- One small piece with three tasks in a valve's air drive: lock a bush to the piston rod, stop the rod from turning, and trip a switch at each end of the 45 mm stroke.
- Datum: rod axis; all distances are radial.
- Rod: hollow, with its wall from 13.5 to 15 mm and a 2.8 mm hole. A thin bellows moves inside and must not be touched.
- Bush: M4 thread from 15 to 19.5 mm, with a flat seat at 19.5 mm.
- Housing slot: 5.1 mm wide, with walls from 20 to 27 mm.
- Switch levers: between 27.6 and 30.6 mm, placed for a round striker of 3.5 mm. A cover closes the space at 32 mm.
- It goes in from outside, through the slot, and is turned from its outer end.
- Load: stray twist from the closing springs, and the levers' light force.
- 40,000 strokes between services; 200 °C; grease allowed.
- 500 a year.

All three tasks lie on one radial line, so a single stepped pin does them, turned from 303.

- **Dog:** the 2.75 mm tip enters the rod's hole and ends 13.7 mm from the axis. It uses 1.3 mm of the 1.5 mm wall and stays 0.2 mm short of the inside, away from the bellows.
- **Thread:** M4, 4.4 mm long, so it stops before the rod. An undercut below the shoulder lets the shoulder seat flat on the bush. Thread locker good for 200 °C, on a thread free of grease, keeps the pin from working loose.
- **Collar:** 5 mm across and 7.5 mm long, it covers the slot's full depth. The 0.1 mm of play, at 20 mm or more from the axis, gives less than 0.3°, and the dog's 0.05 mm in the rod's hole, at 15 mm, adds 0.2°. Together they let the rod turn by just under 0.5°.
- **Striker:** 3.5 mm across, ending at 31.5 mm, 0.5 mm inside the cover.
- **Screwdriver slot:** 1 mm wide and only 0.9 mm deep. It ends at 30.6 mm, so the levers meet a full round surface whichever way the slot points.

CAD program (build123d, mm):

```python
"""Guide pin. Screws into the bush, which its dog locks to the rod. Its collar runs in the keyway; its slotted end strikes the switches.
z = 0 is the shoulder's seat on the bush, 19.5 mm from the rod's axis; z points outward."""

from build123d import *

FIT = 0.05
ROD_D = 30
BUSH_FLAT = 19.5
GUIDE_PIN_D, GUIDE_PIN_L, GUIDE_THREAD, GUIDE_THREAD_L, UNDERCUT = 5, 7.5, 4, 4.4, (3, 1.2)
DOG_D, DOG_L, STRIKER_D, STRIKER_L, DRIVER_SLOT = 2.8, 1.3, 3.5, 4.5, (1, 0.9)
ON = (Align.CENTER, Align.CENTER, Align.MIN)
UNDER = (Align.CENTER, Align.CENTER, Align.MAX)
CUT = Mode.SUBTRACT


def turned(*outline):
    """A solid of revolution about z, from (diameter, height) corners."""
    with BuildPart() as p:
        with BuildSketch(Plane.XZ):
            Polygon(*[(d / 2, z) for d, z in outline], align=None)
        revolve()
    return p.part


def ring(outer, bore, height, z=0):
    return turned((bore, z), (outer, z), (outer, z + height), (bore, z + height))


with BuildPart() as p:
    Cylinder((DOG_D - FIT) / 2, BUSH_FLAT - ROD_D / 2 + DOG_L, align=UNDER)
    chamfer(p.edges().sort_by(Axis.Z)[0], 0.3)
    Cylinder(GUIDE_THREAD / 2, GUIDE_THREAD_L, align=UNDER)
    chamfer(p.edges().filter_by(GeomType.CIRCLE).group_by(SortBy.RADIUS)[-1].sort_by(Axis.Z)[0], 0.6)
    add(ring(GUIDE_THREAD, UNDERCUT[0], -UNDERCUT[1]), mode=CUT)
    Cylinder(GUIDE_PIN_D / 2, GUIDE_PIN_L, align=ON)
    Cylinder(STRIKER_D / 2, GUIDE_PIN_L + STRIKER_L, align=ON)
    with Locations((0, 0, GUIDE_PIN_L + STRIKER_L)):
        Box(GUIDE_PIN_D, *DRIVER_SLOT, align=UNDER, mode=CUT)

result = p.part
```
